In a colour-changing nightlight, a thin metal contact plate turns slowly under a circuit board. Something beneath the plate has to keep it pressed up for years.

- Sits in a round recess, 10.1 mm across and 0.85 mm deep, in a plastic gear.
- From the recess floor to the underside of the plate is 1.75 mm, which may vary by 0.2 mm either way.
- Pushes up with about 2 N, spread evenly under the plate.
- Turns with gear and plate at 1 rpm; indoor temperatures.
- A child drops it in by hand, either way up.
- 50,000 a year.

Constant squeeze for years is the hard part, so the material is a soft microcellular polyurethane foam with under 2% set. A conical metal spring, whose coils close into one another, would also go into 1.75 mm of height, and its force would change less with the 0.2 mm tolerance. But it presses on a small ring instead of evenly under the plate, and it has a right way up, which a child can miss.

The pad is a plain disc, 10 mm across and 2.5 mm thick. It drops into the recess with 0.1 mm to spare and is the same either way up. In place it is squeezed by 0.75/2.5 = 30%, and by 22 to 38% over the tolerance. Two newtons on 78.5 mm² is 25 kPa, which sets the grade of foam to order.

A flat disc with no features is cut straight from sheet on a steel-rule die.

CAD program (build123d, mm):

```python
"""Foam pad."""

import math
from build123d import *

UP = (Align.CENTER, Align.CENTER, Align.MIN)
AXIS = (0, 0)
DRAFT = 0.6  # degrees, on bosses, bores and other deep faces
FOAM_D = 10
FOAM_T = 2.5


def lean(height, draft=DRAFT):
    return abs(height) * math.tan(math.radians(draft))


def boss(d, root, tip, places=(AXIS,), mode=Mode.ADD, draft=DRAFT):
    """Round bosses or cored holes, d across at the height root and narrowing toward the height tip."""
    radii = (d / 2, d / 2 - lean(tip - root, draft))[:: 1 if tip > root else -1]
    with Locations(*[(x, y, min(root, tip)) for x, y in places]):
        if draft:
            Cone(*radii, abs(tip - root), align=UP, mode=mode)
        else:
            Cylinder(d / 2, abs(tip - root), align=UP, mode=mode)


def plain(d, low, high, places=(AXIS,), mode=Mode.ADD):
    """Short or gripping rounds, which go without draft."""
    boss(d, low, high, places, mode, draft=0)


with BuildPart() as pad:
    plain(FOAM_D, 0, FOAM_T)

result = pad.part
```
